When our robot's swing axis overruns, a lug on the column pushes a polyurethane pad round a greased channel until it meets a lug of the base. I need the hard end piece for each end of the pad. The force peaks at 25 kN.

Radii are from the swing axis, heights from the channel's floor:
- Pad: radius 72 to 94.6, 39 high, 80° long.
- Channel: outer wall at radius 96, 214° long, its outer end corners rounded 5.5. The roof is at 41.
- Inside: a turning flange of radius 71, above height 20.
- Base lug: radius 72 to 96, up to height 20.
- Column lug: radius 72 to 85.5, from height 22 up, 30° wide.

The column must swing 170° each way before the pad is squeezed. Two per robot, 3,000 a year.

One lug pushes high and the other low, so the shoe has to spread a push on half its height over the pad's whole end. I mill it from 6061-T6.

It is a 10° piece of ring, 40.4 mm high, which leaves 0.6 mm under the roof. With two of them the swing is 192 − 2 × 10 = 172° each way. At mid-radius it is 14.6 mm thick. The column lug leaves 22 mm of it overhanging, so the bending is 25,000 / 40.4 × 22² / 2 = 150,000 N mm, or about 200 MPa with the corners rounded. The alloy yields at 275.

Radii of 71.3 and 95.95 mm keep it clear of the flange and guided by the outer wall. Its outer corners are rounded 5.8 mm, a little more than the channel's, so it lands on its flat face and doesn't wedge in the corner.

CAD program (CadQuery, mm):

```python
"""A1 stop shoe."""

from math import cos, radians, sin
import cadquery as cq

BASE_TOP = 228


def polar(radius, angle):
    return radius * cos(radians(angle)), radius * sin(radians(angle))


A1_FLANGE = 142
A1_FLANGE_T = 24
A1_SPLINE_T = 20
GEAR_PILOT = 3
A1_OUT = BASE_TOP - 7
DECK_TOP = A1_OUT - A1_FLANGE_T - A1_SPLINE_T
SPIGOT_END = A1_OUT - GEAR_PILOT
SHOE_ANGLE = 10
CHANNEL_IN = A1_FLANGE / 2 + 1
CHANNEL_OUT = 96
CHANNEL_CORNER = 5.5
SHOE_HEIGHT = SPIGOT_END - DECK_TOP - 0.6


def sector(inner, outer, half):
    """Part of a ring, so many degrees to each side of its middle."""
    return (
        cq.Workplane("XY")
        .moveTo(*polar(inner, -half))
        .lineTo(*polar(outer, -half))
        .threePointArc(polar(outer, 0), polar(outer, half))
        .lineTo(*polar(inner, half))
        .threePointArc(polar(inner, 0), polar(inner, -half))
        .close()
    )


shoe = (
    sector(CHANNEL_IN - 0.7, CHANNEL_OUT - 0.05, SHOE_ANGLE / 2)
    .extrude(SHOE_HEIGHT)
    .edges("|Z")
    .edges(">X")
    .fillet(CHANNEL_CORNER + 0.3)
)

result = shoe
```
